A cross-tie between a cargo drone's two rear legs, which also carries a radar. 3,000 a year.

- Leg axes, 236 above the ground: 217 to each side of the middle. The legs are 28 across and lean inward by 7° and forward by 19° going up.
- Clamps join the tie to the legs at right angles. They take a 16 tube and have a 4 mm peg in each half, 34 from the leg's axis and square to both leg and tie.
- The radar, 0.6 kg, has a saddle for a 16 tube and hangs from two M4 screws, 12 to each side of the middle. Its drum, 112 across, reaches 80 to the side and must hang level, with its axis 157 above the ground.
- At a hard touchdown the legs pull outward with about 140 N.
- Outdoors, rain and grit.

The clamps and the saddle ask for a 16 tube that meets both legs squarely and is level in between. A straight tube would meet the leaning legs 7° off square, so this one has a 7° bend at 135 to each side. The level part clears the radar's 80, and the ends rise by about 8.

It is 6061-T6 tube with a 1.5 wall, bent at 60 radius, drilled and anodised. The ends stop 0.4 short of the legs, so that the clamps close on the tubes and not on a butt joint. Cross holes of 4.2 take the clamps' pegs and the radar's screws.

The load is small: 140 N over 68 mm² is 2 MPa, and the 10 mm between the level part and the pull's line adds about 6 MPa of bending. The wall is therefore set by handling and clamping, not by strength.

The part in CadQuery (millimetres):

```python
"""Rear leg brace: x across, y toward the tail, z up. The origin is the middle of the level part's axis, 226 above the ground."""

import math
import cadquery as cq

PEG = 4
LEG_D = 28
SKID_X = 244
SKID_Z = 17
SPLAY = 7
LEG_RAKE = -19
BRACE_D, BRACE_WALL, BRACE_Z, BRACE_LEVEL, BRACE_BEND, BRACE_HOLE, BRACE_PEG = 16, 1.5, 236, 135, 60, 12, 34


def sin(a):
    return math.sin(math.radians(a))


def cos(a):
    return math.cos(math.radians(a))


def tan(a):
    return math.tan(math.radians(a))


BRACE_X = SKID_X - (BRACE_Z - SKID_Z) * tan(SPLAY)
BRACE_SAG = (BRACE_X - BRACE_LEVEL) * tan(SPLAY)
out = cq.Vector(cos(SPLAY), 0, sin(SPLAY))
leg_axis = cq.Vector(BRACE_X, 0, BRACE_SAG)
BRACE_END = leg_axis - out * (LEG_D / 2 + 0.4)

# the bent tube
bend = BRACE_BEND * tan(SPLAY / 2)  # from a corner to where its bend starts
path = (
    cq.Workplane("XZ")
    .moveTo(-BRACE_END.x, BRACE_END.z)
    .lineTo(-BRACE_LEVEL - bend * cos(SPLAY), bend * sin(SPLAY))
    .tangentArcPoint((-BRACE_LEVEL + bend, 0), relative=False)
    .lineTo(BRACE_LEVEL - bend, 0)
    .tangentArcPoint((BRACE_LEVEL + bend * cos(SPLAY), bend * sin(SPLAY)), relative=False)
    .lineTo(BRACE_END.x, BRACE_END.z)
)
tube_end = cq.Plane(
    origin=(-BRACE_END.x, 0, BRACE_END.z),
    xDir=(0, 1, 0),
    normal=(cos(SPLAY), 0, -sin(SPLAY)),
)
brace = cq.Workplane(tube_end).circle(BRACE_D / 2).circle(BRACE_D / 2 - BRACE_WALL).sweep(path)

# Two for what hangs from it, and one at each end for the clamp's pegs.
hanger_holes = (
    cq.Workplane("XY")
    .pushPoints([(-BRACE_HOLE, 0), (BRACE_HOLE, 0)])
    .circle(4.2 / 2)
    .extrude(BRACE_D, both=True)
)
leg_up = cq.Vector(-sin(SPLAY) * cos(LEG_RAKE), sin(LEG_RAKE), cos(SPLAY) * cos(LEG_RAKE))
peg_plane = cq.Plane(origin=leg_axis - out * BRACE_PEG, xDir=out, normal=out.cross(leg_up))
peg_hole = cq.Workplane(peg_plane).circle((PEG + 0.2) / 2).extrude(BRACE_D, both=True)

result = brace.cut(hanger_holes).cut(peg_hole).cut(peg_hole.mirror("YZ"))
```
